This is the fixed track for one row of 3.969 mm balls in a linear guide; we need 600 a year. Take the row's centreline as datum. The rail is glued into an aluminium groove 7.7 mm wide, whose floor lies 4.5 mm behind the centreline. Blocks 1,090 mm apart close the groove's ends, and the rail must never touch them. A moving rail faces it with 1 mm between the two faces. Balls press at 45° either way, up to about 240 N a contact, and are fed in from one end at assembly. Two things travel along behind the balls without touching the track: a plastic tongue 1.1 high that reaches 2.3 mm behind the centreline, and a 0.6 mm wire that reaches 2.9 mm. Greased, behind wipers.

Ball contact calls for a hard, exact track, so the rail is 100Cr6, milled, hardened, then ground on its back, face, edges and flanks.

It is 7.5 wide and 3.9 thick, which leaves 0.1 mm of glue behind and on either side. The length is 1,088. Hardening can add 0.1%, about 1.1 mm, and the rail still ends clear of both blocks.

The track is a Gothic arch: two flanks of 2.15 mm radius, 0.54 of the ball's diameter, set to touch at 45°. That carries load up, down and sideways in one row. At the root runs a round-bottomed groove 1.5 wide, 3.05 behind the centreline. It clears the wire by 0.15 mm and gives the grinding wheel somewhere to run out. Behind it 1.35 mm of steel remains, backed by the glued seat. Both ends flare by 0.3 over 1.5 mm, so balls enter without catching.

The model, in CadQuery:

```python
"""Base rail, along x, with the ball row's centreline on the x axis. It is drawn on its back, the track looking up (+z); in the guide the track looks sideways, and y stands upright."""

import math
import cadquery as cq

EDGE_BREAK = 0.3
BASE_L = 1090
RAIL_W = 7.5
RAIL_T = 3.9
RAIL_GAP = 1
BASE_RAIL_SHORT = 2  # the long rails keep their sawn ends and grow in hardening; they end clear of both blocks
ARCH_R, CONTACT_R, CONTACT_ANGLE = 2.15, 2, 45  # Gothic arch of 0.54 ball diameters: 920 N a contact at 4200 MPa
TRACK_RELIEF_W = 1.5
BASE_RELIEF = 3.05
MOUTH_L = 1.5
MOUTH_FLARE = 0.3
CROWN_L = 6
ARCH_CENTRE = ((ARCH_R - CONTACT_R) * math.cos(math.radians(CONTACT_ANGLE)), (ARCH_R - CONTACT_R) * math.sin(math.radians(CONTACT_ANGLE)))
RAIL_BACK = RAIL_GAP / 2 + RAIL_T
SIDES = (-1, 1)


def track_line(length, crown):
    """(x, radius) of a flank from end to end: mouth, crowning, and the straight between them."""
    half = [(length / 2 - CROWN_L, ARCH_R)] if crown else []
    half += [(length / 2 - MOUTH_L, ARCH_R + crown), (length / 2, ARCH_R + MOUTH_FLARE)]
    return [(-x, r) for x, r in reversed(half)] + half


length = BASE_L - BASE_RAIL_SHORT
relief = BASE_RELIEF
crown = 0

flanks = [
    cq.Workplane("XZ", origin=(0, s * ARCH_CENTRE[1], ARCH_CENTRE[0]))
    .polyline([(-length / 2, 0), *track_line(length, crown), (length / 2, 0)])
    .close()
    .revolve(360, (0, 0, 0), (1, 0, 0))
    for s in SIDES
]
track = flanks[0].intersect(flanks[1])

relief_slot = cq.Workplane("YZ").slot2D(2 * relief, TRACK_RELIEF_W, 90).extrude(length / 2, both=True)

result = (
    cq.Workplane("YZ")
    .center(0, -(RAIL_BACK + RAIL_GAP / 2) / 2)
    .rect(RAIL_W, RAIL_T)
    .extrude(length / 2, both=True)
    .cut(relief_slot)
    .edges("|Y")
    .edges(">Z")
    .chamfer(EDGE_BREAK)
    .cut(track)
)
```
